Each arm of a hand controller is a rope-driven sector. The post holds its motor and pivot. Datum: the sector's middle plane, z = 0; x forward, y toward the base; pivot at x = 97, y = 0.

- Pivot: two flanged bearings, 10 x 19 x 5 mm. The sector's near face is at z = 5. Tilting moment about 10 N m.
- Motor: 40 mm across, pilot 15 mm, M3 on a 26 mm circle, axis 69.2 mm behind the pivot and 0.9 mm toward the base, face at z = 16, shaft toward the sector.
- Base face at y = 23: M4 screws at x = -28 and -10, z = 18.5 and 31; 3 mm dowels at x = -19, z = 16 and 34; leads enter between them.
- A 4 mm stop pin, 24 mm behind the pivot.
- A spring anchor on M3 screws, 26.5 mm from the pivot.
- A 3.6 mm cable passes under the motor and turns loosely round the pivot, at 14 to 18 mm radius.
- Covers on M3, both sides. 300 a year.

The ratio comes from the diameters of capstan and sector, but the narrow gap between them depends on the distance from motor to pivot, so both seats are cut in one block of 6061-T6, in the same set-up.

The block runs from z = 7 to 38. One straight bore through all 31 mm takes both bearings, so they are in line. Their middles are about 28 mm apart, and 10 N m loads each with roughly 360 N.

The motor stands in an open saddle on a floor 9 mm thick. Four countersunk M3 hold it from the sector's side, flush, so the sector can swing past.

The cable gets a rebate beside the motor and then a ring-shaped room round the pivot, from 12 to 20 mm radius and 9 mm deep. That leaves 2.5 mm of wall round the bearing.

A pad reaches out to the base, with the M4 heads sunk so that 13 mm of metal is clamped. The dowels are pressed into the pad. Four anchor threads, 20 degrees apart, give the spring three places and so trim its lift. The part is anodised, with the bearing bore, the motor's pilot bore and the pin holes masked: a film of 10 µm would narrow each by about 0.01 mm, as much as the bearings' whole press.

CAD program (CadQuery, mm):

```python
"""Post."""

import math
import cadquery as cq


def polar(r, degrees):
    return r * math.cos(math.radians(degrees)), r * math.sin(math.radians(degrees))


PITCH = {2: 0.4, 2.5: 0.45, 3: 0.5, 4: 0.7, 5: 0.8, 6: 1}  # ISO coarse threads
CLEAR = {2: 2.4, 2.5: 2.9, 3: 3.4, 4: 4.5, 5: 5.5, 6: 6.6}
CSK = 2.24  # ISO 10642 head, in diameters
DOWEL_PRESS = 2.98
RING_PRESS = 0.01
PIVOT_X = 97
SECTOR_R = 65
RIM = 0.5
BEARING_OUTER = 19
ROPE_D, ROPE_DRUM = 0.6, 7
MOTOR_CAN, MOTOR_PILOT, MOTOR_CIRCLE = 40, 15, 26
MOTOR_SCREWS = [polar(MOTOR_CIRCLE / 2, 90 + 60 * i) for i in range(4)]  # those of its six holes that the sector leaves free
REACH = SECTOR_R - RIM + 2 * ROPE_D + ROPE_DRUM / 2  # from the wheel's axis to the capstan's
POD_R = 23
POD_REAR = -22
POD_FLOOR = 7
POST_R, POST_NOSE, POST_TOP, MOTOR_SEAT, POST_PAD = 19.5, 93, 38, 16, (-32, 0)
MOTOR_Y, SADDLE_HALF, REBATE_X, REBATE_Y, REBATE_Z = 0.9, 13, (2, 58), 16.5, 11
MOTOR_X = PIVOT_X - math.sqrt(REACH ** 2 - MOTOR_Y ** 2)
POST_SCREWS, POST_GRIP = [(x, z) for x in (-28, -10) for z in (18.5, 31)], 13
POST_DOWELS, CABLE_HOLE, CABLE_HOLE_D = [(-19, 16), (-19, 34)], (-19, 25), 12
POD_SCREWS, OVAL_SCREWS = [(1, -10), (55, 0)], [(-19, 0), (1, 0)]
LOOP_BOSS, LOOP_ROOM, LOOP_WAY, LOOP_OPEN = 12, 20, (46, 14), 85  # the 3.6 mm cable lies in a loose turn round the pivot, which opens and closes as the arm swings
BASE_STOP_R = 24
ANCHOR_CIRCLE = 26.5
ANCHOR_STEP = 20
ANCHOR_HOLES = [polar(ANCHOR_CIRCLE, 180 + ANCHOR_STEP * (i - 1.5)) for i in range(4)]


def level(z, x=0, y=0):
    return cq.Workplane("XY", origin=(x, y, z))


def upright(y):
    """Looks along -Y; its points are (x, z)."""
    return cq.Workplane("XZ", origin=(0, y, 0))


def strip(x0, x1, y0, y1, z, height):
    return level(z, (x0 + x1) / 2, (y0 + y1) / 2).rect(x1 - x0, y1 - y0).extrude(height)


def drilled(body, plane, points, d, depth):
    """Flat-bottomed holes along the plane's normal, or against it if depth is negative."""
    return body.cut(plane.pushPoints(points).circle(d / 2).extrude(depth))


def tapped(body, plane, points, d, depth):
    body = drilled(body, plane, points, d - PITCH[d], depth + math.copysign(2 * PITCH[d], depth))
    return drilled(body, plane, points, d, depth)


def reamed(body, plane, points, d, depth):
    body = drilled(body, plane, points, round(d - 0.2, 1), depth + math.copysign(0.6, depth))
    return drilled(body, plane, points, d, depth)


def make_post():
    """Carries one arm's motor and pivot bearings."""
    high = POST_TOP - POD_FLOOR
    middle = POD_FLOOR + high / 2
    pad = (
        level(POD_FLOOR)
        .polyline([(POST_PAD[0], 0), (POST_PAD[1] + 5, 0), (POST_PAD[1] + 5, POST_R), (POST_PAD[1], POD_R), (POST_PAD[0], POD_R)])
        .close()
        .extrude(high)
    )
    post = (
        level(POD_FLOOR, (POD_REAR + POST_NOSE) / 2)
        .slot2D(POST_NOSE - POD_REAR + 2 * POST_R, 2 * POST_R)
        .extrude(high)
        .union(pad)
        .edges("|Z")
        .edges(
            cq.selectors.NearestToPointSelector((POST_PAD[0], 16, middle))
            + cq.selectors.NearestToPointSelector((POST_PAD[1] + 5, POST_R, middle))
        )
        .fillet(4.5)
    )

    # the motor's saddle
    saddle = (
        level(MOTOR_SEAT, MOTOR_X, MOTOR_Y)
        .circle((MOTOR_CAN + 0.4) / 2)
        .extrude(high)
        .union(strip(MOTOR_X - SADDLE_HALF, MOTOR_X + SADDLE_HALF, -POD_R, POD_R, MOTOR_SEAT, high))
    )
    # the 3.6 mm cable passes under the motor
    rebate = strip(*REBATE_X, REBATE_Y, REBATE_Y + 15, REBATE_Z, high).edges("|Z").fillet(4.2)
    cable_slot = level(CABLE_HOLE[1] - CABLE_HOLE_D / 2, CABLE_HOLE[0], -1).slot2D(24, 8, 90).extrude(high)
    post = post.cut(saddle).cut(rebate).cut(cable_slot)

    # and on to the room for its loose turn
    deep = MOTOR_SEAT - POD_FLOOR
    loop = (
        strip(LOOP_WAY[0], PIVOT_X, LOOP_WAY[1], 2 * POD_R, POD_FLOOR, deep)
        .edges("|Z")
        .fillet(4.2)
        .union(level(POD_FLOOR, PIVOT_X).circle(LOOP_ROOM).extrude(deep))
        .union(strip(LOOP_OPEN, PIVOT_X + POD_R, -POD_R, POD_R, POD_FLOOR, deep))
        .edges("|Z")
        .edges(cq.selectors.NearestToPointSelector((PIVOT_X - LOOP_WAY[1], LOOP_WAY[1], POD_FLOOR + deep / 2)))
        .fillet(3)
        .cut(level(POD_FLOOR, PIVOT_X).circle(LOOP_BOSS).extrude(deep))
    )
    post = post.cut(loop)

    # one bore for two bearings, so that they lie in line, with a lead-in at each end
    bore = BEARING_OUTER - RING_PRESS
    post = drilled(post, level(POD_FLOOR), [(PIVOT_X, 0)], bore, high)
    post = (
        post.edges("%CIRCLE")
        .filter(lambda e: abs(e.radius() - bore / 2) < 1e-4)
        .chamfer(0.3)
    )

    post = drilled(post, level(POD_FLOOR), [(MOTOR_X, MOTOR_Y)], MOTOR_PILOT, deep)
    post = tapped(post, level(POST_TOP), POD_SCREWS, 3, -8)
    post = tapped(post, level(POST_TOP, PIVOT_X), ANCHOR_HOLES, 3, -8)
    below_motor = cq.Plane(origin=(MOTOR_X, MOTOR_Y, POD_FLOOR), xDir=(1, 0, 0), normal=(0, 0, -1))
    post = (
        post.copyWorkplane(cq.Workplane(below_motor))
        .pushPoints(MOTOR_SCREWS)
        .cskHole(CLEAR[3], CSK * 3, 90, depth=deep)
    )
    post = tapped(post, level(POD_FLOOR), OVAL_SCREWS, 3, 8)
    post = reamed(post, level(POD_FLOOR), [(PIVOT_X - BASE_STOP_R, 0)], 3.98, 10)
    post = drilled(post, upright(-POST_R), POST_SCREWS, 7.5, -(POST_R + POD_R - POST_GRIP))
    post = drilled(post, upright(POD_R), POST_SCREWS, CLEAR[4], POST_GRIP)
    post = reamed(post, upright(POD_R), POST_DOWELS, DOWEL_PRESS, 6)
    return drilled(post, upright(POD_R), [CABLE_HOLE], CABLE_HOLE_D, 18)


result = make_post()
```
